Sets how hard a pump head squeezes its tube, by pressing down on a cam. Heights are above the top of the cam.

- Cam: hardened steel, 48 mm across, pushing up with 400 N. Its top may lie 0.8 mm beside the screw's axis.
- Head: aluminium, threaded M8 × 0.75 from about 1 to 15 mm.
- Stop pin: 2 mm, crossing the thread 3.3 mm beside the axis, at 10.5 mm. It must allow 0.35 mm of travel up and down, in less than one turn.
- Knob: bore 6.5 mm, from 16 to 34 mm, with a 2 mm cross pin at 24 mm. It is open at the top.
- Turning takes up to 330 N·mm. A screwdriver must be able to help.
- The setting must not drift with vibration.
- Wiped with ethanol; 200 a year.

Travel and stop come from one groove. It is 2.7 mm long for a 2 mm pin, which leaves 0.7 mm, or 336° at 0.75 mm pitch. Its 4.2 mm neck clears the pin by 0.2 mm. The knob's torque twists it with 330 / (π × 4.2³ / 16) = 23 MPa.

- **Tip:** a flat only 2 mm across. It still covers the cam's top at 0.8 mm off the axis. The round cam touches it along a line there, on average 0.9 mm from the axis. At a friction of 0.15 it drags with 400 × 0.15 × 0.9 = 54 N·mm, where a full 8 mm face, touched 2.2 mm from the axis on average, would drag with 132.
- **Drift:** a 2 mm cross hole in the lower thread takes a soft plug that rubs in the head's thread.
- **Top:** a 6.45 mm shank with a pin hole for the knob, and a slot 1.6 mm wide and 2 mm deep for the screwdriver.

Aged 17-4PH is hard enough for the cam's contact and does not rust. The screw is threaded and grooved on the bar, then turned round for shank and slot.

CAD program (CadQuery, mm):

```python
"""Adjuster screw. M8 fine, greased; its small tip bears on the cam, a soft plug drags in its thread, and the stop pin lies in its groove. z points up, and the top of the cam is at z = 107."""

import cadquery as cq

CAM_Y = 67
CAM_D = 48
THROW = 16
ADJUSTER_TIP = CAM_Y + THROW + CAM_D / 2
ADJUSTER_PITCH = 0.75
ADJUSTER_TURN = (-168, 168)
STOP_PIN, KNOB_Y, KNOB_H, KNOB_PIN = (3.3, 117.5), 123, 18, 8
ADJUSTER_GROOVE = [STOP_PIN[1] + side + ADJUSTER_PITCH * turn / 360 for side, turn in zip((-1, 1), ADJUSTER_TURN)]
ADJUSTER_NECK, ADJUSTER_TOP, ADJUSTER_SLOT, PLUG_Y, PLUG_D = 4.2, KNOB_Y + KNOB_H - 3, (1.6, 2), 112, 2


def turned(*profile):
    """A solid of revolution about z, through (diameter, z)."""
    return (
        cq.Workplane("XZ")
        .polyline([(d / 2, z) for d, z in profile])
        .close()
        .revolve(360, (0, 0, 0), (0, 1, 0))
    )


(low, high), neck, top = ADJUSTER_GROOVE, ADJUSTER_NECK, ADJUSTER_TOP
screw = turned((0, ADJUSTER_TIP), (2, ADJUSTER_TIP), (6.6, ADJUSTER_TIP + 0.4), (8, ADJUSTER_TIP + 1.1), (8, low), (neck, low), (neck, high),
               (8, high), (8, KNOB_Y), (6.45, KNOB_Y), (6.45, top - 0.5), (5.45, top), (0, top))

slot = (
    cq.Workplane("XY", origin=(0, 0, top - ADJUSTER_SLOT[1]))
    .box(ADJUSTER_SLOT[0], 8, 8, centered=(True, True, False))
)  # for a screwdriver
plug_hole = cq.Workplane("YZ").center(0, PLUG_Y).circle(PLUG_D / 2).extrude(5, both=True)
pin_hole = cq.Workplane("YZ").center(0, KNOB_Y + KNOB_PIN).circle(2 / 2).extrude(5, both=True)

result = screw.cut(slot).cut(plug_hole).cut(pin_hole)
```
